Four of these stand between the back and face of a handset, hold its circuit board level, and carry the face when a palm presses it with 60 N, 15 N each. From the plates' edge inward and from the table up: the back plate lies at z = 4 to 6.5 mm, with an edge slot 2.4 mm wide and 4.5 mm deep. The face lies at z = 28.5 to 31, with a closed slot 2.6 mm wide from 3.33 to 7.77 mm in. The board lies at z = 15.9 to 17.5; its edge is notched 3.7 mm wide, to 3.6 mm in. A battery begins 12 mm in. Fitting is by hand: the post slides in from outside, and the face is then lowered on to it. The yearly number is 80,000.

Two directions of assembly shape this post. The lower end slides in level, so it has an open jaw 2.4 mm high that grips the 2.5 mm back plate. The upper end meets a face that comes straight down, so it has an upright tab, 4.5 mm wide for the 4.44 mm slot, chamfered 0.4 mm and flush with the face's top.

Beside the tab a shoulder 3.3 mm wide carries the face. The web behind the board's slot is 3.5 mm wide and stands almost straight below that shoulder, so 15 N presses it without much bending: 15 / (3.5 × 2.5) = 1.7 MPa. The board's slot is 1.8 mm high for a 1.6 mm board, and its lips reach 2.4 mm over and under it.

Laser-cut 2.5 mm MDF does all this in one flat profile. The foot reaches 4 mm below the back plate, down to the table, and takes the load there directly.

The part in FreeCAD (millimetres):

```python
"""Board post. Hooks on the back plate, takes the board's edge, and is tabbed into the face.

Drawn lying flat: y is the height from the table, x = 0 the plates' edge, and -x points inward.
"""

import math
import FreeCAD as App
import Part
from FreeCAD import Vector

SHEET = 2.5                     # MDF, every wooden piece; set to each batch's measured thickness
GRIP = 0.1                      # open slots grip across the sheet's thickness, where MDF gives
MOUTH = 0.4
CLIP_OVER, PLATE_GAP = 4, 22
BACK_Z = CLIP_OVER
BACK_TOP = BACK_Z + SHEET
FACE_Z = BACK_TOP + PLATE_GAP
FACE_TOP = FACE_Z + SHEET
NOTCH = 4.5
CLIP_IN = 8.3
POST_TAB_FROM, POST_TAB_TO = 3.3, 7.8
POST_WEB, POST_JAW = 3.5, 6
RADIO_TOP, RADIO_T = 17.5, 1.6
RADIO_Z = RADIO_TOP - RADIO_T
RADIO_PLAY = 0.1


def outline(corners):
    """A face through corners (x, y) or (x, y, radius)."""
    points = [Vector(c[0], c[1], 0) for c in corners]
    bends = []
    for i, corner in enumerate(corners):
        point = points[i]
        if len(corner) < 3:
            bends.append([point])
            continue
        radius = corner[2]
        back = (points[i - 1] - point).normalize()
        ahead = (points[(i + 1) % len(points)] - point).normalize()
        half = back.getAngle(ahead) / 2
        start = point + back * (radius / math.tan(half))
        middle = point + (back + ahead).normalize() * (radius / math.sin(half) - radius)
        end = point + ahead * (radius / math.tan(half))
        bends.append([start, middle, end])
    edges = []
    for i, bend in enumerate(bends):
        edges.append(Part.LineSegment(bends[i - 1][-1], bend[0]).toShape())
        if len(bend) == 3:
            edges.append(Part.Arc(*bend).toShape())
    return Part.Face(Part.Wire(edges))


def chamfered_tab(middle, width, root, end):
    """Corners of a tab that stands from root to end, from its right side to its left."""
    right, left, ease = middle + width / 2, middle - width / 2, end - math.copysign(MOUTH, end - root)
    return [(right, root), (right, ease), (right - MOUTH, end), (left + MOUTH, end), (left, ease), (left, root)]


def jaw(z, mouth_low, mouth_high):
    """Corners of a slot that grips a plate lying at height z, from its upper lip to its lower one."""
    return [(-mouth_high, z + SHEET - GRIP / 2, MOUTH), (-NOTCH, z + SHEET - GRIP / 2), (-NOTCH, z + GRIP / 2), (-mouth_low, z + GRIP / 2, MOUTH)]


def board_jaw(seat, mouth_low, mouth_high):
    top = RADIO_TOP + 2 * RADIO_PLAY
    return [(-mouth_high, top, 0.3), (-seat, top), (-seat, RADIO_Z), (-mouth_low, RADIO_Z, 0.3)]


tab = chamfered_tab(-(POST_TAB_FROM + POST_TAB_TO) / 2, POST_TAB_TO - POST_TAB_FROM, FACE_Z, FACE_TOP)
profile = outline([(0, 0, 1.5), (0, FACE_Z), *tab[:-1], (-POST_TAB_TO, FACE_Z - 2),
                   (-POST_JAW, FACE_Z - 4), *board_jaw(POST_WEB, POST_JAW, POST_JAW), (-POST_JAW, RADIO_Z - 3), (-CLIP_IN, RADIO_Z - 5),
                   *jaw(BACK_Z, CLIP_IN, CLIP_IN), (-CLIP_IN, 0, 1.5)])

result = profile.extrude(Vector(0, 0, SHEET))
Part.show(result)
```
